This removable cover closes the left underside of an aircraft cabin, as seen from ahead, round a folding leg; 200 a year are needed. Measure outboard from the centreline, aft from the middle of the leg, and up from the frame tubes' underside. The cover fills the belly from 360 to 620 mm outboard and from 1,005 mm forward to 345 mm aft, then the side up to 100 mm. Tubes cross at 965, 565 and 208 mm forward and at 208 and 320 mm aft. The leg's axis is 658 mm outboard and 50 mm up. On it sit brackets of 40 mm radius at 233 to 248 mm fore and aft, an actuator of equal radius 103 to 183 mm forward, and cranks at 266 to 276 mm fore and aft. The cranks reach 192 mm inboard and swing down. A 40 mm stud hangs 590 mm outboard, 320 mm aft. Expect rain and spray.

The cover carries only air and spray, so 1 mm 5052-H32 is enough. One lengthwise bend, 2 mm inside radius, makes belly and side from one blank and stiffens the 1,349 mm length, save at the two crank slots, which cut through it.

Nine M4 screws hold it: two under each cross tube but the last, at 385 and 590 mm outboard, and one under the last, at 520 mm, clear of the stud. It can be taken off from below.

The ninth screw is there for the aft end. Without it, the last 66 mm, behind the aft crank slot, would hang on a flat strip 102 mm wide, and could shake in the rotors' wash and crack at the slot. The last tube's designer is asked for a 6 mm hole in its underside, 520 mm outboard, with an M4 rivet nut for this screw.

Each crank gets a slot 16 mm wide for its 10 mm thickness. The slots start 195 mm inboard of the leg's axis, 3 mm beyond the crank's reach, and run out through the side flange, so a crank can swing down freely. Brackets and actuator only pass through the side, so they get gaps in the flange with 2 mm to spare, and the belly stays closed there. The stud's hole is 42 mm.

All of this is laser cut, and the edges are broken 0.2 mm because hands hold them during service.

The model, in build123d:

```python
"""Left belly panel, in the aircraft's frame: outboard is -x, aft is +y, up is +z.

The brief's datum lies at x = 0, y = 715, z = 800.
"""

import math
from collections import namedtuple
from functools import cache
from build123d import *

SIDES = (1, -1)
BELLY = 800
DECK = 900
HALF_WIDTH = 620
HEEL_Y = 1060
PANEL = 1
EDGE_BREAK = 0.2  # on both faces of the panels whose cut edges a hand meets
CROSS_BACK = -290
KEEL_HALF = 360
SEAT_BEAMS = (-250, 150)
TAIL_BEAM = 1035
STRIKER_X = 590
HEEL_SCREW_X = 520  # holds the end behind the aft crank slot, clear of the striker
Leg = namedtuple("Leg", "name x y splay length travel wall")
FRONT_LEG, REAR_LEG = Leg("Front", 760, -665, 28, 936, 160, 2.5), Leg("Rear", 658, 715, 34, 997, 132, 4)
LEGS = [(leg, side) for leg in (FRONT_LEG, REAR_LEG) for side in SIDES]
LEG_Z = 850
BRACKET_R = 40
LEG_LOCK_R = 170
CRANK_Y = (266, 276)
CRANK_EYE = 22
BRACKET_Y = (233, 248)
LEG_BEAM_Y = 208
ACTUATOR_Y = (103, 183)
Hole = namedtuple("Hole", "at along d depth kind", defaults=[""])  # kind: "tap" or "ream", and "blind"
PITCH = {3: 0.5, 4: 0.7, 5: 0.8, 6: 1, 8: 1.25, 10: 1.5, 12: 1.75, 16: 2}
Z = Vector(0, 0, 1)
CUT = Mode.SUBTRACT
POINT = 0.3  # height of a drill's point, in diameters


def sin(a):
    return math.sin(math.radians(a))


def tan(a):
    return math.tan(math.radians(a))


def path(points, closed=False):
    """Lines through points (u, v), with an arc where a point has a radius as its third number."""
    spots, runs = [Vector(p[0], p[1]) for p in points], []
    for k, (p, b) in enumerate(zip(points, spots)):
        if len(p) < 3:
            runs.append([b])
            continue
        u, v = (spots[k - 1] - b).normalized(), (spots[(k + 1) % len(spots)] - b).normalized()
        half = u.get_angle(v) / 2
        runs.append([b + u * (p[2] / tan(half)), b + (u + v).normalized() * (p[2] / sin(half) - p[2]), b + v * (p[2] / tan(half))])
    edges = []
    for k, run in enumerate(runs):
        after = runs[(k + 1) % len(runs)][0]
        edges += [Edge.make_three_point_arc(*run)] if len(run) == 3 else []
        edges += [Edge.make_line(run[-1], after)] if (closed or k < len(runs) - 1) and (after - run[-1]).length > 1e-6 else []
    return Wire(edges)


def outline(points):
    return Face(path(points, True))


def inset(points, by, closed=False):
    """The same path, moved to its left."""
    spots, out = [Vector(p[0], p[1]) for p in points], []
    for k, (p, b) in enumerate(zip(points, spots)):
        u, v = b - spots[k - 1], spots[(k + 1) % len(spots)] - b
        u, v = (v, v) if k == 0 and not closed else (u, u) if k == len(spots) - 1 and not closed else (u, v)
        m, n = Z.cross(u).normalized(), Z.cross(v).normalized()
        q = b + (m + n) * (by / (1 + m.dot(n)))
        out.append((q.X, q.Y, *(r - by * math.copysign(1, u.cross(v).Z) for r in p[2:])))
    return out


def strip(points, thickness):
    """The section of a bent sheet that lies left of the path."""
    return outline(points + inset(points, thickness)[::-1])


def prism(face, plane, start, end, mode=Mode.ADD):
    return extrude(plane.offset(start) * face, end - start, dir=plane.z_dir, mode=mode)


def oblong(u0, u1, v0, v1, r=0):
    return outline([(u, v, r) if r else (u, v) for u, v in ((u0, v0), (u1, v0), (u1, v1), (u0, v1))])


def pilot(hole):
    """Diameter and depth of the drill that goes ahead of a tap or reamer."""
    if "tap" in hole.kind:
        return round(hole.d - PITCH[hole.d] + 0.001, 1), hole.depth + 3 * PITCH[hole.d]
    return (math.ceil(2 * hole.d - 1) / 2 if hole.d > 13 else hole.d - 0.2, hole.depth) if "ream" in hole.kind else (hole.d, hole.depth)


def drilled(holes):
    tools = []
    for hole in holes:
        r, (core, deep) = hole.d / 2, pilot(hole)
        profile = [(0, -1), (r, -1), (r, hole.depth + 0.5), (0, hole.depth + 0.5)]
        if "blind" in hole.kind:
            step = [(core / 2, hole.depth), (core / 2, deep)] if core < hole.d else []
            profile = [(0, -1), (r, -1), (r, hole.depth), *step, (0, deep + POINT * core)]
        tools.append(Plane(hole.at, z_dir=hole.along) * Solid.revolve(Plane.XZ * outline(profile), 360, Axis.Z))
    add(tools, mode=CUT)


def cut_edges(sheet, thickness):
    """The square edges round both faces of a cut sheet."""
    faces = [(face, set(face.edges())) for face in sheet.faces()]

    def square(edge):
        normals = [face.normal_at(edge @ 0.5) for face, rim in faces if edge in rim]
        return normals[0].get_angle(normals[-1]) > 30

    return [edge for edge in sheet.edges() if square(edge) and not math.isclose(edge.length, thickness, rel_tol=0.1)]


def break_edges(part, thickness, size):
    if size:
        chamfer(cut_edges(part.part, thickness), size)


def facing(at, out):
    return Plane(at, z_dir=out).location


def spot(place, *at):
    return (place * Pos(*at)).position


def way(place, along):
    return spot(place, along) - place.position


def holes_under(screws, start, d, depth, kind="", place=Location()):
    """The holes, in a piece's own frame, that begin so far under the heads of these screws."""
    own = [place.inverse() * screw for screw in screws]
    return [Hole(spot(at, 0, 0, -start), way(at, -Z), d, depth, kind) for at in own]


MOUNTS = [Pos(s * leg.x, leg.y, LEG_Z) * Rot(0, 0, 90 - 90 * s) for leg, s in LEGS]
BELLY_ROWS = (*SEAT_BEAMS, REAR_LEG.y - LEG_BEAM_Y, REAR_LEG.y + LEG_BEAM_Y)
BELLY_SCREWS = [facing((s * x, y, BELLY - PANEL), -Z) for y in BELLY_ROWS for s in SIDES for x in (385, 590)] + [facing((s * HEEL_SCREW_X, TAIL_BEAM, BELLY - PANEL), -Z) for s in SIDES]
PASSED = 4.5


def leg_notches(mount):
    """Gaps in a flange for a leg's two brackets and its actuator, and the slots that its cranks swing down through."""
    for y0, y1 in (CRANK_Y, (-CRANK_Y[1], -CRANK_Y[0])):
        prism(oblong(-LEG_LOCK_R - CRANK_EYE - 3, 0, y0 - 3, y1 + 3, 3), Plane(mount), -100, 100, CUT)
    for y0, y1 in (BRACKET_Y, (-BRACKET_Y[1], -BRACKET_Y[0]), ACTUATOR_Y):
        prism(oblong(y0 - 2, y1 + 2, -BRACKET_R - 2, 100, 3), Plane(mount * Plane.YZ.location), -42, 0, CUT)


def belly_panel(side, edge_break):
    with BuildPart() as part:
        section = [(side * (KEEL_HALF + 1), BELLY - PANEL), (side * HALF_WIDTH, BELLY - PANEL, 3), (side * HALF_WIDTH, DECK - 0.5)]
        prism(strip(section, side * PANEL), Plane.XZ, -HEEL_Y, -CROSS_BACK - 1)
        leg_notches(MOUNTS[2 + (side < 0)])
        drilled(holes_under([at for at in BELLY_SCREWS if at.position.X * side > 0], 0, PASSED, PANEL) + [Hole((side * STRIKER_X, TAIL_BEAM, BELLY), -Z, 42, PANEL)])
        break_edges(part, PANEL, edge_break)
    return part.part


@cache
def make_left_belly_panel(edge_break=EDGE_BREAK):
    return belly_panel(-1, edge_break)


result = make_left_belly_panel()
```
